A drone's compass and satellite receiver stand on a thin mast, away from the motor currents. This part fixes the mast to one of the arms.

- The arm is a 25 mm aluminium tube that rises outward at 6.5 degrees. The mast must stand plumb.
- Datum: the clamp's middle on the tube's axis. A 30 mm sleeve ends 7 mm inboard of it. A cable grommet begins 15 mm outboard and stands 1 mm proud of the tube.
- The mast's foot is a 27 mm flange, 2 mm thick, with four 2.2 × 6.5 mm tapping screws on a 9.7 mm radius.
- The receiver weighs 37 g and sits about 150 mm up; a 3 g landing gives about 0.2 N m.
- The mast is turned to its heading on assembly, and the tube must not be drilled for it.
- Outdoors, 60 a year.

The 6.5 degree lean decides how this is made. A round seat tilted to a split ring would take several set-ups to mill, while printing in PA12 powder gives it directly, without a tool at 60 a year.

The ring is 32 mm outside and 12 mm long, so it stops 1 mm short of the sleeve. Its bore is 25.1 mm. A 1.2 mm slit runs through a lug below, where one M3 screw draws the ring shut. It grips by friction, which leaves the tube whole and lets the mast be set upright before tightening. Turning the ring doesn't set the heading, and the foot's four screws allow only quarter turns; the heading is set by turning the mast's round rod in its foot as it is bonded.

On top, a neck 18 mm wide carries a 27 mm pad, tilted by 6.5 degrees to bring the mast plumb. The pad is 6 mm thick, because the screws reach 4.5 mm into it; their pilot holes are 1.7 mm. It overhangs the grommet's edge slightly, but above it.

The part in build123d (millimetres):

```python
"""Mast clamp."""

import math
from build123d import *

M3_CLEAR = 3.4
DIHEDRAL = 6.5
TUBE_D = 25
MAST_RING, MAST_PAD, MAST_PAD_Z, MAST_LUG = (32, 12), (27, 6), 22, (11, 8)
MAST_SCREW_R = 9.7
UNDER = (Align.CENTER, Align.CENTER, Align.MAX)


def sin(degrees):
    return math.sin(math.radians(degrees))


def cos(degrees):
    return math.cos(math.radians(degrees))


def polar(r, degrees):
    return r * cos(degrees), r * sin(degrees)


MAST_SCREWS = [polar(MAST_SCREW_R, 45 + 90 * k) for k in range(4)]
MAST_LEVEL = Rot(0, DIHEDRAL, 0)  # stands the mast plumb on the rising arm
MAST_PINCH_Z = -MAST_RING[0] / 2 - 3.5

with BuildPart() as clamp:
    with BuildSketch(Plane.YZ):
        Circle(MAST_RING[0] / 2)
        Rectangle(MAST_LUG[0], MAST_RING[0] / 2 + MAST_LUG[1], align=(Align.CENTER, Align.MAX))
        Rectangle(MAST_PAD[0] * 2 / 3, MAST_PAD_Z - 3, align=(Align.CENTER, Align.MIN))
        Circle(TUBE_D / 2 + 0.05, mode=Mode.SUBTRACT)
        Rectangle(1.2, MAST_RING[0], align=(Align.CENTER, Align.MAX), mode=Mode.SUBTRACT)
    extrude(amount=MAST_RING[1] / 2, both=True)
    with Locations(MAST_LEVEL * Pos(0, 0, MAST_PAD_Z)):
        Cylinder(MAST_PAD[0] / 2, MAST_PAD[1], align=UNDER)
        with Locations(MAST_SCREWS):
            Hole(0.85, MAST_PAD[1])
    with Locations((0, 0, MAST_PINCH_Z)):
        Cylinder(M3_CLEAR / 2, MAST_LUG[0], rotation=(90, 0, 0), mode=Mode.SUBTRACT)

result = clamp.part
```
